We need the 28:1 wheel between motor and lead screw in a chair actuator. It should run quietly beside a sitting person.

The datum is the middle plane of its teeth, on the screw's axis. A steel single-start worm, module 1.25, right-hand, 8.5 mm pitch diameter, crosses square at 22.25 mm from the axis and 1.2 mm behind the datum. Its thread has been thinned to let your teeth be 0.3 mm thicker than standard. The wheel sits on a 14 mm shaft. Behind it, a bearing washer stands at 12.5 mm. In front, a 5 x 26 mm pin crosses the shaft at 7.8 mm and must drive it. Behind the teeth, screw bosses begin at 5.7 mm, outside a radius of 13 mm; in front, a wall begins at 6 mm, outside 17 mm.

Torque is 3.7 N m, 4.9 at peaks and about 7 in a stall, for two minutes in twenty, greased. The wheel turns at 105 rpm without load and at about 82 rpm under 3.7 N m. We build 60,000 a year, and our moulds have no turning cavities.

Quiet running against a steel worm points to acetal, which also slides well in grease. At 3.7 N m the teeth carry 3,680 / 17.7 = 208 N.

The rim is 10 mm wide, which leaves 0.7 mm to the screw bosses behind and 1 mm to the wall in front. The teeth take the extra 0.3 mm of thickness because plastic is the weaker partner. They are slanted by 8.5° to match the worm, and a slanted tooth doesn't draw straight from a mould. So the blank is moulded with a plain rim, its bore is reamed to 14.1 mm, and the teeth are hobbed true to that bore.

A 2.5 mm web joins rim and hubs and avoids a thick section. The rear hub, 19 mm across, reaches the washer with 0.1 mm of play. The front hub is 22.5 mm across and has a slot that slides over the pin. Each side of the pin presses with about 200 N on 4.2 × 2.5 mm of the slot's round flank, or 19 MPa.

The part in FreeCAD (millimetres):

```python
"""Worm wheel."""

import math
import FreeCAD as App
import Part
from FreeCAD import Vector

ROOT_R = 0.5
MODULE = 1.25
TEETH = 28
PRESSURE_ANGLE = 20
SHIFT = 0.25  # modules
TOOTH_GAIN = 0.3
WORM_D = 8.5
HELIX = math.degrees(math.asin(MODULE / WORM_D))
WHEEL_D = TEETH * MODULE / math.cos(math.radians(HELIX))
WHEEL_TIP_R = WHEEL_D / 2 + (1 + SHIFT) * MODULE
MOTOR_Y = 49
SEAT_SCREW_Y = (20.5, 40.5)
THRUST_BEARING = (12, 37, 12)
BEARING_Y = (sum(SEAT_SCREW_Y) - THRUST_BEARING[2]) / 2
SUPPORT_WASHER = (12.1, 18, 1.2)  # DIN 988; it gives the inner ring its full shoulder
SCREW_D = 16
LEAD = 4
BAR_D = SCREW_D - LEAD / 2  # the thread is rolled up from bar of its pitch diameter
SEAT_Y = BEARING_Y + THRUST_BEARING[2]
SHOULDER_Y = SEAT_Y + SUPPORT_WASHER[2]
DRIVE_PIN_D = 5
DRIVE_PIN_Y = 58
WHEEL_W, WHEEL_PLAY = 10, 0.1
WHEEL_MID_Y = MOTOR_Y + 1.2  # the rim keeps clear of the screw bosses
WHEEL_Y = (SHOULDER_Y + WHEEL_PLAY, 61)
SMALL_HUB_D, LARGE_HUB_D, WHEEL_WEB, RIM_BORE_D = 19, 22.5, 2.5, 28.5
SIDES = (-1, 1)


def polar(radius, angle):
    return Vector(radius * math.cos(math.radians(angle)), radius * math.sin(math.radians(angle)), 0)


def wheel_teeth():
    """The wheel's involute outline in its middle plane."""
    pitch_r = WHEEL_D / 2
    angle = math.atan(math.tan(math.radians(PRESSURE_ANGLE)) / math.cos(math.radians(HELIX)))
    base_r, root_r, tip_r = pitch_r * math.cos(angle), WHEEL_TIP_R - 2.25 * MODULE, WHEEL_TIP_R
    gain = 2 * SHIFT * MODULE * math.tan(angle) + TOOTH_GAIN

    def half_tooth(r):
        roll = math.acos(min(base_r / r, 1))
        return math.degrees(math.pi / (2 * TEETH) + gain / WHEEL_D + math.tan(angle) - angle - math.tan(roll) + roll)

    radii = (root_r + 0.35 * MODULE, tip_r - MODULE, tip_r)  # the root is round below the flanks
    arcs = []
    for tooth in range(TEETH):
        middle = 360 * tooth / TEETH - 90  # one tooth points at the worm
        rising, falling = ([polar(r, middle + side * half_tooth(r)) for r in radii] for side in SIDES)
        arcs += [
            Part.Arc(*rising),
            Part.Arc(rising[-1], polar(tip_r, middle), falling[-1]),
            Part.Arc(*falling[::-1]),
            Part.Arc(falling[0], polar(root_r, middle + 180 / TEETH), polar(radii[0], middle + 360 / TEETH - half_tooth(radii[0]))),
        ]
    return Part.Wire([arc.toShape() for arc in arcs])


def wheel_blank():
    """The wheel's body, about the middle plane of its teeth. The small hub looks toward the bearing; the large one has a slot for the cross pin."""
    z0, z1 = (y - WHEEL_MID_Y for y in WHEEL_Y)
    face, web = WHEEL_W / 2, WHEEL_WEB / 2
    tip = WHEEL_TIP_R + 1  # hobbing takes the rim down to the tooth tips
    small, large, rim = SMALL_HUB_D / 2, LARGE_HUB_D / 2, RIM_BORE_D / 2
    section = [(0, z0), (small - 0.5, z0), (small - 0.2, z0 + 0.5), (small, -web), (rim, -web), (rim + 0.1, -face), (tip, -face),
               (tip, face), (rim + 0.1, face), (rim, web), (large, web), (large - 0.2, z1), (0, z1), (0, z0)]
    profile = Part.Face(Part.makePolygon([Vector(x, 0, z) for x, z in section]))
    blank = profile.revolve(Vector(0, 0, 0), Vector(0, 0, 1), 360)
    roots = [e for e in blank.Edges if isinstance(e.Curve, Part.Circle) and abs(abs(e.CenterOfMass.z) - web) < 1e-4]
    blank = blank.makeFillet(ROOT_R, roots)

    # the slot's round floor lies against the pin
    pin_z = DRIVE_PIN_Y - WHEEL_MID_Y
    r = DRIVE_PIN_D / 2 + WHEEL_PLAY
    draft = math.radians(1)
    foot = r - DRIVE_PIN_D * math.tan(draft)  # half the slot's width at the pin's axis
    meet = math.acos(foot * math.cos(draft) / r) - draft  # where the drafted sides run into the round floor
    y, z = r * math.cos(meet), pin_z + r * math.sin(meet)
    left, right = Vector(-rim, -y, z), Vector(-rim, y, z)
    floor = Part.Arc(left, Vector(-rim, 0, pin_z - r), right).toShape()
    sides = Part.makePolygon([right, Vector(-rim, r, pin_z + DRIVE_PIN_D), Vector(-rim, -r, pin_z + DRIVE_PIN_D), left])
    slot = Part.Face(Part.Wire([floor] + sides.Edges)).extrude(Vector(RIM_BORE_D, 0, 0))
    return blank.cut(slot)


# The slanted teeth are hobbed into the moulded blank, since no cavity turns here
reach = WHEEL_W + 2
twist = math.degrees(reach * math.tan(math.radians(HELIX)) / (WHEEL_D / 2))
start = wheel_teeth()
start.Placement = App.Placement(Vector(0, 0, -reach / 2), App.Rotation(Vector(0, 0, 1), -twist / 2))
spine = Part.Wire([Part.makeLine(Vector(0, 0, -reach / 2), Vector(0, 0, reach / 2))])
helix = Part.makeHelix(360 / twist * reach, reach, WHEEL_D / 2).translated(Vector(0, 0, -reach / 2))
sweep = Part.BRepOffsetAPI.MakePipeShell(spine)
sweep.setAuxiliarySpine(Part.Wire(helix.Edges), False, 0)
sweep.add(start)
sweep.build()
sweep.makeSolid()
teeth = sweep.shape()

bore_h = 2 * (WHEEL_Y[1] - WHEEL_Y[0])
bore = Part.makeCylinder((BAR_D + WHEEL_PLAY) / 2, bore_h, Vector(0, 0, -bore_h / 2))
gaps = Part.makeCylinder(WHEEL_D, WHEEL_W + 1, Vector(0, 0, -(WHEEL_W + 1) / 2)).cut(teeth)

result = wheel_blank().cut(bore).cut(gaps)
Part.show(result)
```
